A collecting bottle screws onto the rear of a hand riveter, and this part holds it there. Measure from the flat rear face of the steel crosshead, on its axis.
- Crosshead: a boss 17 mm across and 2.8 mm high. Two slots, 6.4 mm wide, run outward from 7.1 to about 20 mm off the axis. A 24 mm washer is clamped on the boss, with a nut behind; the tube ends at 13 mm.
- Bottle: neck 36.6 mm across, mouth at 3.3 mm. Its round thread has 4 mm pitch and 1.25 turns and stands 0.8 mm proud.
- Spanner: a 1.5 mm steel collar, 38.8 mm inside and 46 mm outside, is trapped between this part and the bottle's shoulder, its front at 14 mm. An 11 mm gap on one side of it can be used to stop it turning.
- Handles close to 23.1 mm off the axis at the datum, opening rearward by 11 degrees.
- Must not turn when the bottle is screwed by oily hands.
- 10,000 pieces a year.

Oil, a coarse thread and the volume suit an injection moulding in polypropylene. The round thread is only 0.8 mm deep, about 4% of its radius, so it strips off the core without an unscrewing mould.

The floor is 2.8 mm thick with a 17.2 mm hole, the same height as the boss. The washer therefore holds the cap without crushing it. Two tongues, 6.2 mm wide and 2.5 mm long, drop into the crosshead's slots and take the torque of the bottle.

The bore is 38.5 mm at the floor and opens slightly to the rim for draft. The wall outside it starts at 2.25 mm. With 54 low ribs the cap stays about 45 mm across, inside the closing handles.

On the rim, 14 mm back, a lug 10.6 mm wide and 1.5 mm high fills the gap in the spanner's collar and keeps it from turning.

CAD program (FreeCAD, mm):

```python
"""Bottle cap."""

import FreeCAD as App
import Part
from FreeCAD import Vector
from math import radians, sqrt, tan

SLOT_W = 6.4
BOSS_D = 17  # reaches through the cap's floor, so that the rear nut jams steel on steel
CAP_R, CAP_RIB_R, CAP_L, CAP_BAND, CAP_RIBS, RIB_W, RIB_START = 21.5, 22.2, 14, 10.5, 54, 1.5, 2
CAP_FLOOR, CAP_BORE_R, CAP_DRAFT, CAP_PLAY = 2.8, 19.25, 0.2, 0.2
TONGUE_Y, TONGUE_T, TONGUE_H = 18.5, 2.4, 2.5  # two tongues in the crosshead's slots keep the cap from turning
BOTTLE_Z = 3.3
NECK_PITCH, NECK_TURNS, NECK_BEAD, NECK_DEPTH, NECK_START, NECK_LAG = 4, 1.25, 1.1, 0.8, 2, 1.75
SPANNER_T = 1.5
COLLAR_BORE_R = 19.4
WINDOW_W = 11

O = Vector(0, 0, 0)
X = Vector(1, 0, 0)
Z = Vector(0, 0, 1)


def turned(profile):
    """A solid of revolution about z from (radius, z) corners."""
    points = [Vector(x, 0, z) for x, z in profile + profile[:1]]
    return Part.Face(Part.makePolygon(points)).revolve(O, Z, 360)


def tapered(x1, y1, z1, x2, y2, z2):
    """A block about z, from half widths x1, y1 at z1 to x2, y2 at z2."""
    return Part.makeWedge(-x1, z1, -y1, -y2, -x2, x1, z2, y1, y2, x2).rotated(O, X, 90)


def make_tongue(draft):
    x, y, corner = TONGUE_T / 2, (SLOT_W - CAP_PLAY) / 2, 0.5
    inset = TONGUE_H * draft
    parts = [
        tapered(x - inset, y - corner, -TONGUE_H, x, y - corner, 0),
        tapered(x - corner, y - inset, -TONGUE_H, x - corner, y, 0),
    ]
    # rounded corners, a quarter of a cone each
    for i, (sx, sy) in enumerate([(1, 1), (-1, 1), (-1, -1), (1, -1)]):
        quarter = Part.makeCone(corner - inset, corner, TONGUE_H, Vector(0, 0, -TONGUE_H), Z, 90)
        parts.append(quarter.rotated(O, Z, 90 * i).translated(Vector(sx * (x - corner), sy * (y - corner), 0)))
    return parts[0].multiFuse(parts[1:]).removeSplitter()


def cap_outside():
    draft = tan(radians(1))
    band = CAP_RIB_R + CAP_BAND * draft + 0.1
    inset = (CAP_BAND - RIB_START) * draft
    rib = tapered(RIB_W - inset, RIB_W / 2 - inset, RIB_START, RIB_W, RIB_W / 2, CAP_BAND)
    rib = rib.translated(Vector(band - 0.1 - RIB_W, 0, 0))
    ribs = [rib.rotated(O, Z, i * 360 / CAP_RIBS) for i in range(CAP_RIBS)]
    tongue = make_tongue(draft)
    tongues = [tongue.translated(Vector(TONGUE_Y, 0, 0)), tongue.translated(Vector(-TONGUE_Y, 0, 0))]
    body = turned([(0, 0), (CAP_R - 1, 0), (CAP_R, 1), (CAP_R + CAP_BAND * draft, CAP_BAND), (band, CAP_BAND), (band + (CAP_L - CAP_BAND) * draft, CAP_L), (0, CAP_L)])
    return body.multiFuse(ribs + tongues).removeSplitter()


def neck_thread(radius, z):
    """The coarse round thread of bottle and cap."""
    helix = Part.Wire(Part.makeHelix(NECK_PITCH, NECK_PITCH * NECK_TURNS, radius).Edges)
    bead = Part.Wire(Part.makeCircle(NECK_BEAD, Vector(radius, 0, 0))).rotated(O, X, 90)
    return helix.makePipeShell([bead], True, True).translated(Vector(0, 0, z))


r = (BOSS_D + CAP_PLAY) / 2
room = turned([(0, 0), (r, 0), (r, CAP_FLOOR), (CAP_BORE_R, CAP_FLOOR), (CAP_BORE_R + CAP_DRAFT, CAP_L), (0, CAP_L)])
floor_edges = [e for e in room.Edges if isinstance(e.Curve, Part.Circle) and abs(e.Curve.Radius - CAP_BORE_R) < 1e-4]
room = room.makeFillet(0.8, floor_edges)

# a lug in the spanner's window keeps it between bottle and handle
outer, inner = CAP_RIB_R, COLLAR_BORE_R + 2 * CAP_PLAY
half = WINDOW_W / 2 - CAP_PLAY
p1 = Vector(sqrt(inner**2 - half**2), -half, CAP_L)
p2 = Vector(sqrt(outer**2 - half**2), -half, CAP_L)
p3 = Vector(p2.x, half, CAP_L)
p4 = Vector(p1.x, half, CAP_L)
outline = Part.Wire([
    Part.LineSegment(p1, p2).toShape(),
    Part.Arc(p2, Vector(outer, 0, CAP_L), p3).toShape(),
    Part.LineSegment(p3, p4).toShape(),
    Part.Arc(p4, Vector(inner, 0, CAP_L), p1).toShape(),
])
lug = Part.Face(outline).extrude(Vector(0, 0, SPANNER_T))

result = (
    cap_outside()
    .cut(room)
    .fuse(neck_thread(CAP_BORE_R + NECK_BEAD - NECK_DEPTH, BOTTLE_Z + NECK_START + NECK_LAG))
    .fuse(lug)
    .removeSplitter()
)
Part.show(result)
```
